- Carries gear racks on top of a 6 m steel tube whose surface is as rolled. Three seats lie end to end on each machine; 180 a year.
- Datum: the racks' pitch line, and the tube's top.
- Each seat takes two racks, 999 mm long and 24 high. Their backs lie 22 mm behind the pitch line, and their undersides must lie 6 mm above the tube.
- Each rack is held by M6 screws 13 mm behind the pitch line, at 125, 375, 625 and 875 mm from its end, and by 6 mm pins at 60 and 940. Screws and pins go on into the tube.
- The pinion's teeth reach 2 mm behind the pitch line and come down to 5 mm above the tube.
- The pinion pushes with up to 1,000 N along the rack and 360 N towards its back.

The racks need a straight, level bed, which a rolled tube doesn't offer. So I weld on a plain S235 bar, 25 mm wide, and mill it afterwards in line with its neighbours. The tube's waviness and the pull of the welds are then cut away.

Milling leaves a bed 6 mm high and 18 wide, with a shoulder 7 wide and 3 higher behind it. The rack is clamped back against that shoulder, which sets it straight and takes the 360 N. The bed ends 4 mm behind the pitch line. The pinion dips 1 mm below the bed's surface there, and this leaves 2 mm beside its teeth.

One bar is 1,998 mm long and carries two racks. Holes of 6.6 let the M6 screws pass, and the pins fit in 6 mm holes.

CAD program (OpenSCAD, mm):

```openscad
// Rack seat.
// It carries two racks, whose backs lie against its shoulder. The pitch line
// is x = 0; the milled bed is z = 0, and the tube's top z = -6.

$fn = 96;
eps = 0.01;

CLEAR_M6 = 6.6;
RACK_SEAT = [25, 6];     // width, height
RACK_SHOULDER = [7, 3];  // ledge, rise
TRACK_PIN = 6;  // spring pins: diameter; seat and tube are drilled for them through racks that are already set and screwed down
MODULE = 2;
RACK_TEETH = 159;
RACK_DEPTH = 24;
RACK_LENGTH = RACK_TEETH * PI * MODULE;
RACK_HOLES = [for (k = [0:3]) [-13, 125 + 250 * k]];
RACK_PINS = [for (y = [60, 940]) [RACK_HOLES[0][0], y]];

module holes(places, d, depth) {
    for (p = places)
        translate([p[0], p[1], -depth - eps])
            cylinder(d = d, h = depth + 2 * eps);
}

module rack_seat_holes(depth) {
    for (y = [0, RACK_LENGTH])
        translate([0, y, 0]) {
            holes(RACK_HOLES, CLEAR_M6, depth);
            holes(RACK_PINS, TRACK_PIN, depth);
        }
}

module rack_seat() {
    width = RACK_SEAT[0];
    height = RACK_SEAT[1];
    ledge = RACK_SHOULDER[0];
    rise = RACK_SHOULDER[1];
    back = MODULE - RACK_DEPTH;

    difference() {
        translate([back - ledge, 0, -height])
            cube([width, 2 * RACK_LENGTH, height + rise]);
        translate([back, -eps, 0])
            cube([width, 2 * RACK_LENGTH + 2 * eps, rise + eps]);
        rack_seat_holes(height);
    }
}

rack_seat();
```
